- Front wall of a tabletop wafer coater's cabinet. Sizes in mm from the middle of its lower edge; x runs to the right.
- Side panels: 8 mm polypropylene, outer faces at x ±160. They and the 8 mm floor, at height 0 to 8, end 6 behind the panel's outer face.
- Steel deck, 8 thick with 5 mm corner radii, rests on top at 407. With all 20 kg of the machine on four walls, it bears 20 × 9.81 / 4 = 49 N.
- Bottle recess: side walls' inner faces at x -99 and 75, roof's underside at 212. A floor sill 173.8 wide closes it below 8.
- Screen pod: 150 wide about x -12, meeting the panel from 225 to 405. Its cheeks have tongues 8 deep, from 263 to 383. The fitter reaches the screen's clamps from inside.
- Flow switch: body 72 × 24 at x 108, height 263; bezel 84 × 34.
- Photoresist, acetone, PGMEA and isopropanol run down it.
- 150 a year; no moulds.

This wall has to weld to polypropylene neighbours and stand solvent, so it is PP too, routed from 8 mm sheet. At 150 a year that needs only a cutter path.

- **Rebates:** 2 deep along both sides and the bottom. They leave the 6 mm skin that the side panels and floor butt against, and hold those square for welding.
- **Recess opening:** 174 wide and open at the bottom, so the floor's sill slides in and centres the panel.
- **Pod opening:** 150 × 134, from 256 to 390. Its sides guide the cheeks' tongues, and a hand gets through to the clamps. It is less tall than the pod, which leaves 15 of sheet above and 31 below to weld the pod to. The steel deck spans the gap, so the 17 mm strip over it carries little.
- **Flow switch cut-out:** 72.4 × 24.4, which is 0.2 of play all round; the bezel covers it by at least 4.8. With a bare bezel, solvent running down the wall could creep behind it and through the gap to the mains supply inside, where acetone vapour can catch fire. The bezel comes without a seal, so before the switch is fitted, a gasket of closed-cell PE foam, 4 wide and 1 thick, must be stuck to its back, all round the cut-out; the model below is of the panel alone and lacks it. The clamp that draws the switch in from behind squeezes it to about 0.7 against the flat wall, which needs no groove. A web of 8.8 remains beside the pod opening.
- **Corners:** inside radii of 3.5 let a 6 mm cutter run round. The two upright outer edges have the deck's 5 mm radius.

The part in CadQuery (millimetres):

```python
"""Front panel. z counts from the bench, 15 below the panel's lower edge; y runs inward from its outer face."""

import cadquery as cq

WIDTH = 320
WALL = 8
CORNER_R = 5
ROUTER_R = 3.5
FOOT_H = 15
DECK_Z = 430
DECK_T = 8
FLOOR_Z, RIM_Z = FOOT_H + WALL, DECK_Z - DECK_T
IN_X = WIDTH / 2 - WALL
AXIS_X = -12
RECESS_W, RECESS_Z = 174, 227
PLAY = 0.2  # of a piece in a routed seat
DADO_DEPTH = 2
POD_W, POD_Z = 150, 420
POD_WAY_H, POD_WAY_DROP = 134, 82  # opening behind it, which takes the tongues of its cheeks
FLOW_X = 108  # flow switch; its bezel must get a foam gasket, not modelled here
FLOW_Z = 278
FLOW_W = 72
FLOW_H = 24


def end_wall():
    """The wall without its openings, rebated for the side panels and the floor."""
    skin = (
        cq.Workplane("XY", origin=(0, 0, FOOT_H))
        .box(WIDTH, WALL - DADO_DEPTH, RIM_Z - FOOT_H, centered=(True, False, False))
        .edges("|Z")
        .edges("<Y")
        .fillet(CORNER_R)
    )
    field = cq.Workplane("XY", origin=(0, 0, FLOOR_Z)).box(
        2 * IN_X, WALL, RIM_Z - FLOOR_Z, centered=(True, False, False)
    )
    return skin.union(field)


def opening(x, z, width, height):
    """A routed opening through the wall, centred on x, z."""
    return (
        cq.Workplane("XZ", origin=(x, 0, z))
        .rect(width, height)
        .extrude(-WALL)
        .edges("|Y")
        .fillet(ROUTER_R)
    )


recess = (
    cq.Workplane("XY", origin=(AXIS_X, 0, FOOT_H))
    .box(RECESS_W, WALL, RECESS_Z - FOOT_H, centered=(True, False, False))
    .edges("|Y")
    .edges(">Z")
    .fillet(ROUTER_R)
)

result = (
    end_wall()
    .cut(recess)
    .cut(opening(AXIS_X, POD_Z - POD_WAY_DROP, POD_W, POD_WAY_H))
    .cut(opening(FLOW_X, FLOW_Z, FLOW_W + 2 * PLAY, FLOW_H + 2 * PLAY))
)
```
